Two of these contacts sit in the foot of a rechargeable hand-held dispenser and bring in current whenever it stands in its charger. Positions are from the foot's flat end face and the axis of the dispensing tip.

- The charger's two sprung pins enter the foot's holes squarely, 13.6 mm either side of the axis and 13.8 mm in front of it.
- Each contact has a stepped hole in the 3 mm PC-ABS wall: 3.1 mm across for the first 1.1 mm, then 2.12 mm right through.
- An AWG28 wire joins each contact inside the wall.
- Current: 0.4 A from a 7.5 V supply.
- Load: at worst one pin carries the whole 230 g dispenser, 2.3 N.
- A flat metal surface laid against the foot must not bridge the contacts.
- Wiped with 70% ethanol, at 15 to 40 °C.
- Quantity: 20,000 a year.

A small stepped pin needed 20,000 times a year suits cold heading, which wastes no metal as chips. Brass C260 forms well cold and takes solder. The 3 mm head uses π/4 x 3² x 0.8 / (π/4 x 2.2²) = 1.5 mm of 2.2 mm wire, less than one diameter, so it upsets without buckling. A 1 µm gold plating over nickel keeps the touching face free of tarnish.

The head is 0.8 mm high in a 1.1 mm pocket, so its face lies 0.3 mm below the foot and a flat metal surface cannot reach it. The pocket's floor takes the pin's push: 2.3 N / 3.3 mm² = 0.7 MPa.

The shank is knurled and 0.08 mm larger than its hole, so it grips when pressed in.

Soldering in place would soften the PC-ABS. The wire is therefore threaded out through the hole, soldered on, and the cold contact pressed home. That is why the tail is only 1.2 mm across: it leaves 0.46 mm all round for wire and solder.

CAD program (OpenSCAD, mm):

```openscad
// Charging contact.
// The origin is the middle of the head's outer face, on the contact's own axis
// and 0.3 mm below the foot's end face; +z points out of the foot.

$fn = 96;

// [diameter, depth below the top face]
CHARGE_HEAD = [3, 0.8];
CHARGE_SHANK = [2.2, 2.7];
CHARGE_TAIL = [1.2, 4.7];
CHARGE_FILLET = 0.2;

module contact() {
    head_r = CHARGE_HEAD[0] / 2;
    shank_r = CHARGE_SHANK[0] / 2;
    tail_r = CHARGE_TAIL[0] / 2;

    rotate_extrude()
        polygon(concat(
            [
                [0, -CHARGE_TAIL[1]],
                [tail_r, -CHARGE_TAIL[1]],
                [tail_r, -CHARGE_SHANK[1]],
                [shank_r, -CHARGE_SHANK[1]],  // the shank is knurled and drawn plain
                [shank_r, -CHARGE_HEAD[1]],
                [head_r, -CHARGE_HEAD[1]]
            ],
            // rounded rim of the head
            [for (a = [0 : 5 : 90])
                [head_r - CHARGE_FILLET * (1 - cos(a)), -CHARGE_FILLET * (1 - sin(a))]],
            [[0, 0]]
        ));
}

contact();
```
